A sensor arm leaves the right temple of a robot's head; this part joins the two. Datum: a plane touching the head's skin, x forward, y up toward the crown, z outward. The skin curves away from the plane on all sides.

- Arm: round, 25 mm thick at its rear end and widening forward, to 32 mm at x 35. Behind x −2 a dome closes it, back to x −14. Its axis runs from (−2, −1, 14) to (35, 3, 18). It is glued on.
- Head: 2.9 mm screws, 13 mm long, from inside at (11, ±15); their tips reach z 6.5.
- Cable: 2 mm, through a 6 mm hole in the skin at (9, 0), up into the arm.
- The head's rear shell, behind x 0, slides forward into place after this part is fitted, and must pass under it.

A child hangs on the arm: 90 N at (89, 43, −8), acting equally toward −y and −z. No gaps for small fingers. Black, indoors, 1,000 a year.

The arm's load arrives 99 mm from the centre, so the foot needs a broad stance: a low cone, 53 mm across and 10 mm high. Its skirt runs below the plane and is cut to the head's own curve, so it bears on the skin everywhere ahead of the seam.

The arm lies in a bed cut to its shape with 0.05 mm of room for glue.

It is moulded in black ABS and drawn along z. The walls are about 2 mm, and 1.35 mm under the bed; just behind the head's seam, the room for the rear shell thins the bed's floor to about 0.85 mm. Two posts reach down to the skin and take the screws from inside the head, so none shows.

Behind the head's seam the underside stands 0.4 mm or more off the skin, and the rear shell slides in there. The 6 mm cable hole is drilled where the gate was.

The screws sit ahead of the centre, so a downward pull levers at them over the front edge. Their hold in ABS is to be tested.

The part in FreeCAD (millimetres):

```python
"""Boom foot, drawn where it sits on the robot: X forward, Y left, Z up, from the floor under the neck.

The brief's datum is the plane FOOT.
"""

import math
import FreeCAD as App
import Part
from FreeCAD import Vector

DRAFT = 0.75  # degrees, on ribs, bosses and pins
BOSS_D = 5.6
PILOT_D = 2.3
HEAD_MID, HEAD_FULLNESS = 785, (2.2, 2.35)
FACE_X, FACE_LEAN = 83, 0.23
HEAD_FRONT = [(-4, 174.2, 642.8, 906.7, 0), (20, 172.5, 646, 905.5, 0.03), (45, 165, 659, 903, 0.12), (65, 154, 674, 899, 0.19),
              (78, 145, 686, 895, 0.225), (FACE_X, 139, 692, 891, FACE_LEAN)]
FOOT_AT, FOOT_SLOPE, FOOT_D, FOOT_H = (143, 860.5), 44, 53, 10
BOOM_Z, BOOM_RISE, BOOM_ROOT_D, BOOM_D = 870, 0.165, 25, 33
BOOM_PATH = [(-2, -153.5), (35, -153), (70, -138), (90, -106), (94, -72), (94, -54)]
BOOM_SCREWS = [(11, -15), (11, 15)]
BOOM_WIRE = (9, 0)
X, Y, Z = Vector(1, 0, 0), Vector(0, 1, 0), Vector(0, 0, 1)
SLOPE = math.tan(math.radians(DRAFT))
FAR = 1200


def polar(radius, degrees):
    return radius * math.cos(math.radians(degrees)), radius * math.sin(math.radians(degrees))


def rod(d, start, way, length, draft=0):
    """A cylinder from start along way; with draft it widens on its way, or narrows."""
    if draft:
        return Part.makeCone(d / 2, d / 2 + draft * SLOPE * length, length, start, way)
    return Part.makeCylinder(d / 2, length, start, way)


def turned(corners):
    """A solid of revolution about Z from corners (diameter, z)."""
    points = [Vector(d / 2, 0, z) for d, z in corners]
    return Part.Face(Part.makePolygon(points + points[:1])).revolve(Vector(0, 0, 0), Z, 360)


def even(rows, count):
    """Rows at even steps, on curves that pass through the given ones and never overshoot them."""
    steps = [math.hypot(b[0] - a[0], max(abs(v - u) for u, v in zip(a[1:], b[1:]))) for a, b in zip(rows, rows[1:])]
    rates = [[(v - u) / h for u, v in zip(a, b)] for a, b, h in zip(rows, rows[1:], steps)]
    slopes = [rates[0], *([2 * p * q / (p + q) if p * q > 0 else 0 for p, q in zip(a, b)] for a, b in zip(rates, rates[1:])), rates[-1]]
    out = []
    for i in range(count):
        s, k = i * sum(steps) / (count - 1), 0
        while k < len(steps) - 1 and s > steps[k]:
            s, k = s - steps[k], k + 1
        t, h = s / steps[k], steps[k]
        out.append([(1 + 2 * t) * (1 - t) ** 2 * a + t * (1 - t) ** 2 * h * p + t * t * (3 - 2 * t) * b + t * t * (t - 1) * h * q
                    for a, b, p, q in zip(rows[k], rows[k + 1], slopes[k], slopes[k + 1])])
    return out


def arch(first, last, rise, fullness, count):
    """Points (u, v) on half an oval from (first, 0) over (0, rise) to (last, 0), closer together where it turns more."""
    fine = []
    for k in range(241):
        c, s = math.cos(math.pi * k / 240), abs(math.sin(math.pi * k / 240))
        size = (abs(c) ** fullness + s ** fullness) ** (1 / fullness)
        fine.append(complex(abs(c) / size * (first if c > 0 else last), s / size * rise))
    moves = [b - a for a, b in zip(fine, fine[1:])]
    length = sum(map(abs, moves))
    turns = [abs(math.atan2((b / a).imag, (b / a).real)) for a, b in zip(moves, moves[1:])]
    run = [0]
    for move, turn in zip(moves, turns + turns[-1:]):
        run.append(run[-1] + abs(move) / length + 0.1 * turn)
    out = []
    for k in range(count + 1):
        s = run[-1] * k / count
        i = min(sum(r <= s for r in run) - 1, 239)
        p = fine[i] + moves[i] * (s - run[i]) / (run[i + 1] - run[i])
        out.append((p.real, p.imag))
    return out


def oval(first, last, rises, fullness, count=14):
    """A closed oval: two arches, the second on the other side."""
    return arch(first, last, rises[0], fullness[0], count)[:-1] + arch(first, last, rises[1], fullness[1], count)[:0:-1]


def spline(points, ways):
    """A smooth cubic edge through points at parameters 0, 1, 2..., with ways as its derivatives at the two ends."""
    last = len(points) - 1
    rows = [(points[0] + ways[0] / 3, 0)]
    for k in range(1, last):
        a, c = 1 / 4 if k == 1 else 1 / 6, 1 / 4 if k == last - 1 else 1 / 6
        d, e = rows[-1]
        pivot = 1 - a - c - a * e
        rows.append(((points[k] - d * a) / pivot, c / pivot))
    poles = [points[-1], points[-1] - ways[1] / 3]
    for d, e in reversed(rows):
        poles.append(d - poles[-1] * e)
    poles.append(points[0])
    curve = Part.BSplineCurve()
    curve.buildFromPolesMultsKnots(poles[::-1], [4] + [1] * (last - 1) + [4], [float(k) for k in range(last + 1)], False, 3)
    return curve.toShape()


def outline(points):
    """A smooth wire round the points."""
    half = len(points) // 2
    ways = [((points[k + 1] - points[k - 1]) * 8 - (points[k + 2] - points[k - 2])) / 12 for k in (0, half)]
    return Part.Wire([spline(points[:half + 1], ways), spline(points[half:] + points[:1], ways[::-1])])


def skin(rings):
    return Part.makeLoft([outline(ring) for ring in rings], True, False, False, 8)


def boss(start, way, length, d=BOSS_D):
    return rod(d, start, way, length, 0.7)


def pilot(start, way, depth):
    return rod(PILOT_D, start - way * 0.5, way, depth + 0.5, -0.7)


def head_ring(x, half, chin, top, lean, inset=0):
    points = oval(half - inset, inset - half, (top - inset - HEAD_MID, chin + inset - HEAD_MID), HEAD_FULLNESS)
    return [Vector(x - lean * v, y, HEAD_MID + v) for y, v in points]


def head_outer():
    return skin([head_ring(*row) for row in even(HEAD_FRONT, 14)])


def head_seam(inset):
    return outline(head_ring(0, *HEAD_FRONT[0][1:], inset))


FOOT = App.Placement(Vector(0, -FOOT_AT[0], FOOT_AT[1]), App.Rotation(X, FOOT_SLOPE))
FOOT_WAY = FOOT.Rotation.multVec(Z)
BOOM = App.Placement(Vector(0, 0, BOOM_Z), App.Rotation(Y, -math.degrees(math.atan(BOOM_RISE))))


def boom_tube(by=0):
    """The arm that holds the thermometer before the brow: a tube with a dome at each end."""
    path = Part.BSplineCurve()
    path.interpolate(Points=[Vector(x, y, 0) for x, y in BOOM_PATH], InitialTangent=X, FinalTangent=Y)
    length = path.length()
    root, tip = ([polar(d / 2 + by, angle) for angle in (0, 25, 45, 60, 72, 82)] for d in (BOOM_ROOT_D, BOOM_D))
    rings = []
    for run, radius in even([*((-out, r) for r, out in root[::-1]), (length / 3, BOOM_D / 2 + by), *((length + out, r) for r, out in tip)], 44):
        t = min(max(run / length, 0), 1)
        at, way = path.getD1(path.parameterAtDistance(t * length, path.FirstParameter))
        way.normalize()
        middle, side = at + way * (run - t * length), way.cross(Z)
        ring = []
        for k in range(12):
            u, v = polar(radius, 30 * k + 30)
            ring.append(middle + Z * u + side * v)
        rings.append(ring)
    return skin(rings).transformed(BOOM.toMatrix())


def boom_foot_form():
    """A cone on the right temple, with a bed for the arm."""
    form = turned([(0, -9), (FOOT_D + 1.1, -9), (FOOT_D, 1), (FOOT_D - 5, 5), (BOOM_D + 3, FOOT_H), (0, FOOT_H)])
    return form.transformed(FOOT.toMatrix()).cut(boom_tube(0.05))


def boom_foot_hollow():
    hollow = turned([(0, -10), (FOOT_D - 3.6, -10), (FOOT_D - 4, 0.2), (FOOT_D - 8, 3.5), (BOOM_D + 1.5, FOOT_H - 2), (0, FOOT_H - 2)])
    hollow = hollow.transformed(FOOT.toMatrix()).cut(boom_tube(1.4))
    hollow = hollow.cut([boss(FOOT.multVec(Vector(*at, -6)), FOOT_WAY, 15) for at in BOOM_SCREWS])
    hollow = hollow.fuse([pilot(FOOT.multVec(Vector(*at, -4)), FOOT_WAY, 11.2) for at in BOOM_SCREWS])
    hollow = hollow.fuse(head_outer())
    rear = Part.Face(head_seam(-0.4)).translated(Vector(0.5, 0, 0))
    return hollow.fuse(rear.extrude(Vector(-FOOT_D, 0, 0)))  # the rear shell slides in under the foot


FOOT_BEYOND = Part.makeBox(2 * FAR, 2 * FAR, FAR, Vector(-FAR, -FAR, -FAR - 8.5)).transformed(FOOT.toMatrix())
FOOT_HOLE = rod(6, FOOT.multVec(Vector(*BOOM_WIRE, FOOT_H + 1)), -FOOT_WAY, FOOT_H + 3)  # for the lead; drilled, where the gate was


def make_boom_foot():
    return boom_foot_form().cut(FOOT_BEYOND).cut(boom_foot_hollow()).cut(FOOT_HOLE)


result = make_boom_foot()
Part.show(result)
```
